On a classroom robot arm the elbow servo swings this side plate, which holds one edge of the claw's mounting plate. With the elbow axis as datum and x towards the claw, the servo's lever lies on the outer face along x. Its 7.2 mm hub reaches 2.7 mm inwards, and it has 1.2 mm pilot holes at x = 9 and 14. The mounting plate is 3 mm thick and tilted 7° upwards from x. Its two tabs, 5 mm wide, are centred 7.6 mm to either side of the point x = 53.3, y = 5.2. An M3 pillar at x = 73.5, y = 0 ties this plate to its opposite. The servo stalls at 0.18 N m, while holding claw and cube level takes 0.05. Mass counts, since two small servos lift it. Yearly quantity: 3,000.

Stiffness in its own plane is all that this plate needs, and laser-cut acrylic 3 mm thick gives that at little weight. Its ends are round, 22 mm wide, and hollow arcs draw the sides in to 15 mm. At that waist the modulus is 3 × 15² / 6 = 112 mm³, so a stalled servo causes only 1.6 MPa.

I stop at 15 mm because the claw plate's slots sit above the centreline. They are 5.2 x 3.2 mm, tilted 7°, and about 2 mm of material remains between them and the upper edge.

At the elbow a 7.5 mm hole fits closely round the lever's hub and centres the plate on the servo. Two 2.2 mm holes pass the tapping screws into the lever. The far end runs on to x = 77.5, which leaves 2.4 mm beyond the pillar's 3.2 mm hole.

The model, in CadQuery:

```python
"""Right forearm."""

import cadquery as cq

T = 3
T_TOLERANCE = 0.1  # the sheet is extruded, and is gauged to this on receipt
PLAY = T_TOLERANCE + 0.1  # a slot is this much larger than its tab
M3_HOLE = 3.2
M2_HOLE = 2.2
FORE_L, FORE_W, FORE_WAIST, FORE_PILLAR_AT = 66.5, 22, 15, 73.5
CLAW_AT, CLAW_RISE, CLAW_TILT = 53.3, 5.2, 7
CLAW_TAB_AT = 7.6
CLAW_TAB_L = 5
HORN_HUB_D = 7.2
HORN_SCREW_RS = (9, 14)
HUB_HOLE = HORN_HUB_D + 0.3  # the hub centres its plate, and shares the torque with the screws
SIDES = (-1, 1)


def horn_holes():
    """Holes for the hub and screws of a horn that points along +x."""
    return (
        cq.Workplane("XY")
        .circle(HUB_HOLE / 2)
        .pushPoints([(r, 0) for r in HORN_SCREW_RS])
        .circle(M2_HOLE / 2)
        .extrude(T)
    )


def waisted(x0, x1, width, waist):
    """Two round ends, centred at x0 and x1, joined by tangent hollow arcs."""
    r, half, mid = width / 2, (x1 - x0) / 2, (x0 + x1) / 2
    step = r - waist / 2
    between = (half**2 + step**2) / (2 * step)  # from an end's centre to a hollow's
    dx, dy = r * half / between, r * (between - step) / between
    return (
        cq.Workplane("XY")
        .moveTo(x0 + dx, -dy)
        .threePointArc((mid, -waist / 2), (x1 - dx, -dy))
        .threePointArc((x1 + r, 0), (x1 - dx, dy))
        .threePointArc((mid, waist / 2), (x0 + dx, dy))
        .threePointArc((x0 - r, 0), (x0 + dx, -dy))
        .close()
        .extrude(T)
    )


def forearm():
    pillar_hole = cq.Workplane("XY").center(FORE_PILLAR_AT, 0).circle(M3_HOLE / 2).extrude(T)
    claw_slots = (
        cq.Workplane("XY", origin=(CLAW_AT, CLAW_RISE, 0))
        .transformed(rotate=(0, 0, CLAW_TILT))
        .pushPoints([(s * CLAW_TAB_AT, 0) for s in SIDES])
        .rect(CLAW_TAB_L + PLAY, T + PLAY)
        .extrude(T)
    )
    return waisted(0, FORE_L, FORE_W, FORE_WAIST).cut(pillar_hole).cut(claw_slots)


result = forearm().cut(horn_holes())
```
